- Inside a robot joint, it holds two encoder read heads, guides the end of a cable tube and cools a circuit board.
- Its underside lies on three M3 pillars, on Ø82 at 45°, 180° and 270°. Heights below are from there.
- Tube bearing 20 × 27 × 4, from 0.5 to 4.5 mm; the turning tube ends at 5 mm.
- Read heads 9 × 14 × 4 hang below, centred 26.5 mm off the axis at 120° and 18.5 mm at 200°. Each has two M2 threads, 9 mm apart and 1.5 mm outward of its centre.
- The board's underside is at 9 mm. A soft pad of 30 × 20 mm brings its heat down to 3 mm, centred at x 8, y 26.5.
- The tube slides lengthwise; side loads are slight.
- 1,500 a year.

Both read heads must keep their distance from rings on the shaft and the tube, and the board needs a way out for its heat. One flat 6061 disc serves both: it is turned with the bearing seat in the same setting and then drilled.

The disc is 3 mm thick, which puts its top against the pad, and Ø88, which leaves 1.4 mm of metal outside the pillar holes. The pad's near edge is 16.5 mm from the axis, so the boss round the bearing stops at 15.5 mm.

The bearing needs more depth than the disc has. The boss therefore rises to 5.5 mm and ends in a 1 mm lip over the outer ring. The seat is 27.02 mm, for bonding. Three unevenly spaced holes for the pillars let the plate go on one way only, so the heads can't end up over the wrong places.

The model, in FreeCAD:

```python
"""Large encoder plate. Its underside is at z = 118, as z runs from the output end of the joint's housing."""

import math
import FreeCAD as App
import Part
from FreeCAD import Vector

EDGE = 0.3  # edge break, and lead-in on thin walls
BEARING_PLAY = 0.01  # on the radius, where a bearing ring slides or is bonded
GAP = 0.5  # between faces that must not touch
CLEARANCE = {2: 2.4, 2.5: 2.9, 3: 3.4, 4: 4.5, 5: 5.5, 8: 9}
BOARD_HOLE = 3.2


class LARGE:
    frame_r = 44  # motor frame
    brake_top = 104
    tube_bearing = (20, 27, 4)  # 6704
    motor_ring, output_ring = (21, 27), (13, 18)  # radii of the magnetic rings
    pillar_r = 41


PILLAR_ANGLES = (45, 180, 270)
HUB, HUB_DISC, RING, READ_GAP = 6, 2, 1.5, 0.5  # encoder hubs and rings; each hub is set to its read head with a feeler gauge
READ_HEAD, READ_HEAD_SCREWS, READ_HEAD_ANGLES = (9, 14, 4), 9, (120, 200)
ENCODER_PLATE = 3
ENCODER_BOSS = 5.5


def sin(a):
    return math.sin(math.radians(a))


def cos(a):
    return math.cos(math.radians(a))


def polar(r, a, z=0):
    return Vector(r * cos(a), r * sin(a), z)


def corners(profile):
    """The (r, z) points of a closed profile; a third number chamfers that corner."""
    points = []
    for before, here, after in zip(profile[-1:] + profile, profile, profile[1:] + profile[:1]):
        if len(here) == 2:
            points.append(here)
            continue
        for other in (before, after):
            t = here[2] / math.dist(here[:2], other[:2])
            points.append((here[0] + t * (other[0] - here[0]), here[1] + t * (other[1] - here[1])))
    return points


def turned(profile):
    points = [Vector(r, 0, z) for r, z in corners(profile)]
    face = Part.Face(Part.makePolygon(points + points[:1]))
    return face.revolve(Vector(0, 0, 0), Vector(0, 0, 1), 360)


def through_holes(places, d, depth):
    """Cutters that stand out 1 mm at both ends; each place is the top of its hole."""
    return [Part.makeCylinder(d / 2, depth + 2, place - Vector(0, 0, depth + 1)) for place in places]


def ring_z(s):
    """The face on which both magnetic rings lie."""
    return s.brake_top + HUB + HUB_DISC


def encoder_z(s):
    return ring_z(s) + RING + READ_GAP + READ_HEAD[2]


def race(bearing):
    """The radii of a ball bearing: bore, shoulder of the inner ring, shoulder of the outer ring, outside."""
    bore, outside = bearing[0] / 2, bearing[1] / 2
    land = 0.3 * (outside - bore)
    return bore, bore + land, outside - land, outside


def read_heads(s):
    """The motor's read head, then the output's: the sensor at a head's inner edge lies over its ring."""
    heads = []
    for a, ring in zip(READ_HEAD_ANGLES, (s.motor_ring, s.output_ring)):
        heads.append(App.Placement(polar(ring[0] + 1 + READ_HEAD[0] / 2, a, encoder_z(s)), App.Rotation(Vector(0, 0, 1), a)))
    return heads


def read_head_screws(s):
    return [head.multVec(Vector(1.5, way * READ_HEAD_SCREWS / 2, ENCODER_PLATE)) for head in read_heads(s) for way in (1, -1)]


def encoder_plate_profile(s):
    _, _, shoulder, outside = race(s.tube_bearing)
    z, seat, boss = encoder_z(s), outside + BEARING_PLAY, outside + 2
    floor = z + GAP + s.tube_bearing[2]
    return [
        (seat, z, EDGE), (s.frame_r, z, EDGE), (s.frame_r, z + ENCODER_PLATE, EDGE), (boss, z + ENCODER_PLATE),
        (boss, z + ENCODER_BOSS, EDGE), (shoulder, z + ENCODER_BOSS), (shoulder, floor), (seat, floor),
    ]


def encoder_plate_holes(s):
    pillars = [polar(s.pillar_r, a, encoder_z(s) + ENCODER_PLATE) for a in PILLAR_ANGLES]
    return (
        through_holes(pillars, BOARD_HOLE, ENCODER_PLATE)
        + through_holes(read_head_screws(s), CLEARANCE[2], ENCODER_PLATE)
    )


profile = encoder_plate_profile(LARGE)
holes = encoder_plate_holes(LARGE)

result = turned(profile).cut(holes)
Part.show(result)
```
